Between the inner rings of two tapered roller bearings on a robot's elbow pin, this part sets how hard the bearings are preloaded. The rings have a 65 mm bore and sit on a Ø65.02 pin, 96 mm apart by nominal size; the true distance differs a little with each pair. The bore of the arm round it leaves Ø100 mm free. Four M12 screws clamp the whole stack with about 300 kN, and the part does not turn against the rings. It runs in grease, and 300 are made a year.

What matters is length. A few hundredths of a millimetre decide whether the bearings are loose or overloaded, and each pair asks for its own figure. I turn the sleeve from hollow C45 bar with stock on both ends and grind it to the length measured for its bearings, 96 mm nominally. That is cheaper than a threaded adjuster, and it cannot drift.

The wall follows from the clamping force. With a 77 mm outside and a 65.2 mm bore the section is 1,320 mm², so 300 kN gives 228 MPa, and about 270 on the chamfered end faces; C45 bears both. The sleeve then shortens by 228 / 210,000 × 96 = 0.10 mm, and the ground length must allow for that.

The bore is 0.18 mm larger than the pin, so the sleeve slides on and the rings alone locate the pin. The outside stays far from the arm and leaves room for grease.

The model, in build123d:

```python
"""Elbow sleeve."""

from typing import NamedTuple
from build123d import *

HEAD_NEAR = -117
HEAD_FAR = 87


class Taper(NamedTuple):
    """A tapered roller bearing, ISO 355."""
    bore: float
    outside: float
    width: float
    cone: float
    cup: float


ELBOW_BEARING = Taper(65, 120, 41, 41, 32)  # 33213; at the elbow drive's peak torque the far one carries 179 kN of its static 270


def stepped(outside, inside=(), edge=0.5):
    """The profile of a turned piece from its steps (d, from z, to z), outside and inside, with every outer corner chamfered."""
    low, high = outside[0][1], outside[-1][2]
    points = [Vector(d / 2, z) for d, *ends in outside for z in ends] + [Vector(d / 2, z) for d, *ends in inside or [(0, low, high)] for z in ends][::-1]
    profile = []
    for a, p, b in zip(points[-1:] + points, points, points[1:] + points[:1]):
        u, v = (p - a).normalized(), (b - p).normalized()
        profile += [p - u * edge, p + v * edge] if p.X and u.cross(v).Z > 0.99 else [p]
    return [(p.X, p.Y) for p in profile]


ELBOW_SEAL = (85, ELBOW_BEARING.outside, 12)
ELBOW_SEAT = ELBOW_BEARING.width + 1 + ELBOW_SEAL[2]  # depth of the elbow's bearing seats
ELBOW_SLEEVE_L = HEAD_FAR - HEAD_NEAR - 2 * ELBOW_SEAT
ELBOW_SLEEVE_PROFILE = stepped([(ELBOW_BEARING.bore + 12, 0, ELBOW_SLEEVE_L)], [(ELBOW_BEARING.bore + 0.2, 0, ELBOW_SLEEVE_L)])
profile = ELBOW_SLEEVE_PROFILE
at = None

with BuildPart() as part:
    with BuildSketch(Plane.XZ) as sketch:
        Polygon(*[p[:2] for p in profile], align=None)
        for r, z, radius in (p for p in profile if len(p) > 2):
            fillet(sketch.vertices().sort_by_distance((r, z, 0))[0], radius)
    revolve(axis=Axis.Z)

result = at * part.part if at else part.part
```
